A crane's trolley runs along a girder, inside a clear housing that travels with it. This is the housing's right end wall, which the girder passes through.

- Datum: the wall's upright midline, at the height of the girder's underside; x across, z up.
- Girder: the lower flange is 90 mm wide and 12 mm thick; a 5 mm web rises from it beyond the wall's top.
- At the end of travel the wall passes over a buffer, 30 mm in diameter, centred at z −30.
- The housing is lifted into place from below. A separate cover closes what stays open above the flange.
- Neighbouring walls at x ±219; deck below at z −136; top edge of the frame at z 110.
- M5 threads at x ±209, z −75 and 45.
- Nothing may rub, yet air gaps must stay small for the dust extraction.
- Transparent. Made five times a year.

The wall goes up from below past a girder that is already there, so its opening must be open at the top and let the whole flange through. A close slot round the 5 mm web would not pass it.

I cut a stepped notch. Its upper part is 96 mm wide and starts 3 mm under the girder; below it a 36 mm slot reaches down to z −48 for the buffer. That leaves 3 mm beside and below both. One wide notch down to the buffer's depth would let in far more air.

The pane is 4 mm polycarbonate, 437 × 245 mm. It stands 0.5 mm clear of each neighbouring wall and 1 mm above the deck. Four 6 mm holes give the M5 screws half a millimetre each way, since the plastic grows more with heat than the frame. Routing from sheet makes outline, notch and holes in one go, and the notch's inner corners get a 4 mm radius, so that no crack starts there.

The model, in OpenSCAD:

```openscad
// Upper right pane, drawn lying flat: x across, y up the wall, z outward from its inner face.
// The origin is the pane's middle, 12.5 mm below the girder's underside.

$fn = 96;

BUFFER_D = 30;
GIRDER_Z = 3500;
GIRDER_W = 90;
END_STOP_DROP = 30;
TUBE = 20;
PANE_T = 4;
BOX_Z = 3060;
BOX_H = 300;
BOX_TOP = BOX_Z + BOX_H;
UPPER_D = 438;
UPPER_H = 250;
END_SCREWS = [-60, 60];
RUN_GAP = 3;

UPPER_PANE_H = UPPER_H - PANE_T - 1;
UPPER_PANE_Z = BOX_TOP + UPPER_H - UPPER_PANE_H / 2;
END_LINES = [for (z = END_SCREWS) BOX_TOP + UPPER_H / 2 + z - UPPER_PANE_Z];
PANE_HOLE = 6;  // leaves the panes room to grow

module rounded_rectangle(size, corner) {
    offset(r = corner)
        square([size[0] - 2 * corner, size[1] - 2 * corner], center = true);
}

// A slot with its lower edge at height z, open at the pane's top
module notch(wide, z) {
    translate([0, z - RUN_GAP - UPPER_PANE_Z + UPPER_H / 2])
        rounded_rectangle([wide + 2 * RUN_GAP, UPPER_H], 4);
}

linear_extrude(height = PANE_T)
    difference() {
        rounded_rectangle([UPPER_D - 1, UPPER_PANE_H], 2);

        for (x = [-1, 1] * (UPPER_D - TUBE) / 2, y = END_LINES)
            translate([x, y])
                circle(d = PANE_HOLE);

        // notch for the girder and its buffer
        notch(GIRDER_W, GIRDER_Z);
        notch(BUFFER_D, GIRDER_Z - END_STOP_DROP - BUFFER_D / 2);
    }
```
